Where a waterjet's shaft enters the boat, one piece must hold its forward bearing and keep the sea out. Any water that does pass the seals must not reach the bearing.

Datum is the flange face of the intake's stern tube; measure forward. The tube has a pilot bore of 34 mm, 13 mm deep behind the face, with a lead-in for an O-ring, and four M6 threads on 62 × 30 mm. The bearing is a 6004, 20 × 42 × 12 mm. The seals are two pressure seals of 24 × 35 × 7 mm with PTFE lips, good for 10 bar, on a 24 mm sleeve. The coupling's hub begins 58 mm forward of the datum.

The shaft turns at 7,200 rpm, and the water presses with up to 3.4 bar. The shaft is pushed in from aft and pulled out again for service. Fifty a year.

Bearing and seals must share one axis, so the carrier is turned from 6061 bar with all their seats bored from the forward end in one chucking. It is then anodised.

From aft the order is seals, drained room, bearing. The seals sit in a 35 mm bore, 14 mm deep. Ahead of them is a room 10 mm long with two 6 mm holes, so a leak drips out before it reaches the bearing. The seals' shoulder lies aft, and 3.4 bar on the ring between 24 and 35 mm pushes them forward with 173 N, toward the holes and the bearing. Their press fit alone can't be trusted with that, so a stainless DIN 472 retaining ring 36 × 1.5 stops them. Its groove is 38 mm across and 1.6 mm wide, and starts 14.5 mm forward of that shoulder. The two holes lie 1 mm forward of the room's middle, which leaves 0.9 mm between them and the groove. The bearing's bore is 41.99 mm, a light press. Two M4 screws set in from the side keep the bearing from walking forward.

A pilot of 33.95 mm, 12 mm long, centres the carrier in the tube. Its groove leaves 2 mm for a 2.5 mm O-ring, a squeeze of a fifth. The flange is 82 mm across and 8 mm thick. The body is 56 mm across, which clears the heads of the four M6 bolts. It ends 54 mm forward, 4 mm short of the coupling. The 25 mm bore passes the sleeve.

The model, in FreeCAD:

```python
"""Seal carrier. Bolted to the duct's stern tube, it holds the shaft's forward bearing and seals. What passes the seals drips out ahead of them.

z runs aft along the shaft and y up. The datum, the flange face of the stern tube, lies at z = -310.
"""

import FreeCAD as App
import Part
from FreeCAD import Vector

TUBE_END = -310
TUBE_PILOT = (34, 12)
CARRIER_BOLTS = (62, 30)
CARRIER_FLANGE = (82, 8)
BEARING_6004 = (20, 27, 42, 12)
SEAL_WIDTH = 7
SHAFT_SEAL = (24, 35)
CARRIER_Z = -364
WEEP_LENGTH = 10
WEEP_D = 6
SIDES = (-1, 1)  # both ways from the axis


def grid(across, along, z=0):
    """The four corners of a bolt pattern."""
    return [Vector(i * across / 2, j * along / 2, z) for i in SIDES for j in SIDES]


def drill(d, depth, places):
    """Cylinders from each place, a point and the direction into the part."""
    return [Part.makeCylinder(d / 2, depth, point, direction) for point, direction in places]


def lathe(*profile):
    """Revolves corners (r, z) about z."""
    points = [Vector(r, 0, z) for r, z in profile]
    face = Part.Face(Part.makePolygon(points + points[:1]))
    return face.revolve(Vector(0, 0, 0), Vector(0, 0, 1), 360)


CARRIER_SEAT = CARRIER_Z + BEARING_6004[3] + 8
SEAL_SEAT = CARRIER_SEAT + WEEP_LENGTH + 2 * SEAL_WIDTH
SEAL_GROOVE = (19, SEAL_SEAT - 2 * SEAL_WIDTH - 2.1, SEAL_SEAT - 2 * SEAL_WIDTH - 0.5)  # retaining ring DIN 472 36 x 1.5 keeps the seals in
WEEP_HOLES = [(Vector(0, 28 * i, CARRIER_SEAT + WEEP_LENGTH / 2 - 1), Vector(0, -i, 0)) for i in SIDES]  # clear of that groove
CARRIER_SCREWS = [(Vector(28 * i, 0, CARRIER_SEAT - BEARING_6004[3] - 2.1), Vector(-i, 0, 0)) for i in SIDES]  # their tips keep the bearing in
CARRIER_END, CARRIER_BACK, PILOT_R = TUBE_END + TUBE_PILOT[1], TUBE_END - CARRIER_FLANGE[1], TUBE_PILOT[0] / 2 - 0.025
CARRIER_HOLES = [(point, Vector(0, 0, 1)) for point in grid(*CARRIER_BOLTS, CARRIER_BACK)]
CARRIER_GROOVE = (TUBE_PILOT[0] / 2 - 2, TUBE_END + 4.3, TUBE_END + 7.7)  # O-ring 29 x 2.5
CARRIER_OUTSIDE = [
    (27, CARRIER_Z),
    (28, CARRIER_Z + 1),
    (28, CARRIER_BACK),
    (CARRIER_FLANGE[0] / 2, CARRIER_BACK),
    (CARRIER_FLANGE[0] / 2, TUBE_END),
    (PILOT_R, TUBE_END),
    (PILOT_R, CARRIER_END - 1),
    (PILOT_R - 0.8, CARRIER_END),
]
CARRIER_INSIDE = [
    (BEARING_6004[2] / 2 + 0.5, CARRIER_Z),
    (BEARING_6004[2] / 2 - 0.005, CARRIER_Z + 1),
    (BEARING_6004[2] / 2 - 0.005, CARRIER_SEAT),
    (SHAFT_SEAL[1] / 2 + 0.5, CARRIER_SEAT),
    (SHAFT_SEAL[1] / 2 + 0.5, CARRIER_SEAT + WEEP_LENGTH - 1),
    (SHAFT_SEAL[1] / 2, CARRIER_SEAT + WEEP_LENGTH),
    (SHAFT_SEAL[1] / 2, SEAL_SEAT),
    (12.5, SEAL_SEAT),
    (12.5, CARRIER_END),
]

carrier = lathe(*CARRIER_OUTSIDE, *CARRIER_INSIDE[::-1])
r, start, end = CARRIER_GROOVE
carrier = carrier.cut(lathe((r, start), (r + 3, start), (r + 3, end), (r, end)))
r, start, end = SEAL_GROOVE
carrier = carrier.cut(lathe((r - 2, start), (r, start), (r, end), (r - 2, end)))
holes = drill(4, 9, CARRIER_SCREWS)  # M4
holes += drill(WEEP_D, 12, WEEP_HOLES)
holes += drill(6.6, CARRIER_FLANGE[1], CARRIER_HOLES)
carrier = carrier.cut(holes)

result = carrier
Part.show(result)
```
